Inside a robot's hollow castings, cable bundles up to 32 mm thick have to be held away from the wall at five places, and the fitter can reach the fixing only from outside. Each place has a tapped M12 through hole in a wall 12 to 24 mm thick; measured inward from the outer face, the near side of the bundle lies at 46 mm, and a plastic tie up to 5 mm wide goes round it. The arm's jerks pull on the bundle with about 100 N in any direction, a sleeve that is put on later leaves only 26 mm of room outside the wall at one place, a round tube 185 mm across, and 12,500 are needed a year.

The fixing must go in from outside and end at the bundle, so I make it a screw with a long tail. The head is 22 mm across and 7 mm high, well inside the 26 mm of room, with flats 17 mm apart for a spanner. An M12 thread runs to 24 mm, the thickest wall, and a relief under the head lets it come right down to the wall. On the round tube the head touches only along the crest, so thread locker holds the post. The flats lie along the tie's hole and show the fitter which way it points: from tight he turns the post back, by half a turn at most, until the hole lies across the bundle.

The tail is 9.5 mm thick, so it passes the tapped hole, and it ends at 46 mm, where the bundle rests against it. A 6 mm cross hole at 39 mm takes the tie and stays 12 mm clear of the thickest wall.

In the 12 mm wall, 100 N at the middle of the thickest bundle bends the thread's core, about 10 mm thick, with 100 × 50 / 98 = 51 MPa. The cross hole is the weaker place: against a pull along the hole, what it leaves of the tail has a section modulus of only 14 mm³, and 23 mm from the bundle's middle that makes 100 × 23 / 14 = 164 MPa. Mild steel S235 yields at 235 MPa, 1.4 times as much, so one jerk doesn't bend the post for good. But the jerks come again and again, from both sides: S235 bears about 180 MPa of such bending without end, and at a cross hole only about half, 90 MPa. So it is not enough, and the post must be made of 42CrMo4, quenched and tempered, which bears about 500 MPa, and 250 MPa at the hole, 1.5 times the 164. The post is turned from bar, then flats and hole are cut, and the head is painted.

The part in CadQuery (millimetres):

```python
"""Tie post. z = 0 is the head's underside, on the wall's outer face; the tail runs inward, toward -z."""

import cadquery as cq

LEAD_IN = 0.8
TIE_POST_LENGTH = 46
TIE_POST_THREAD = 24

# half section (r, z), with a lead-in on each edge
profile = [
    (0, -TIE_POST_LENGTH),
    (9.5 / 2 - LEAD_IN, -TIE_POST_LENGTH),
    (9.5 / 2, -TIE_POST_LENGTH + LEAD_IN),
    (9.5 / 2, -TIE_POST_THREAD),
    (12 / 2 - LEAD_IN, -TIE_POST_THREAD),
    (12 / 2, -TIE_POST_THREAD + LEAD_IN),
    # thread relief
    (12 / 2, -4),
    (9.5 / 2, -4),
    (9.5 / 2, 0),
    # head
    (22 / 2 - LEAD_IN, 0),
    (22 / 2, LEAD_IN),
    (22 / 2, 7 - LEAD_IN),
    (22 / 2 - LEAD_IN, 7),
    (0, 7),
]

tie_post = cq.Workplane("XZ").polyline(profile).close().revolve(360, (0, 0), (0, 1))

# spanner flats
flats = (
    cq.Workplane("XY", origin=(0, 0, 2))
    .pushPoints([(-13.5, 0), (13.5, 0)])
    .rect(10, 24)
    .extrude(6)
)

# eye for the tie
eye = (
    cq.Workplane("XZ", origin=(0, 0, 7 - TIE_POST_LENGTH))
    .circle(6 / 2)
    .extrude(10, both=True)
)

result = tie_post.cut(flats).cut(eye)
```
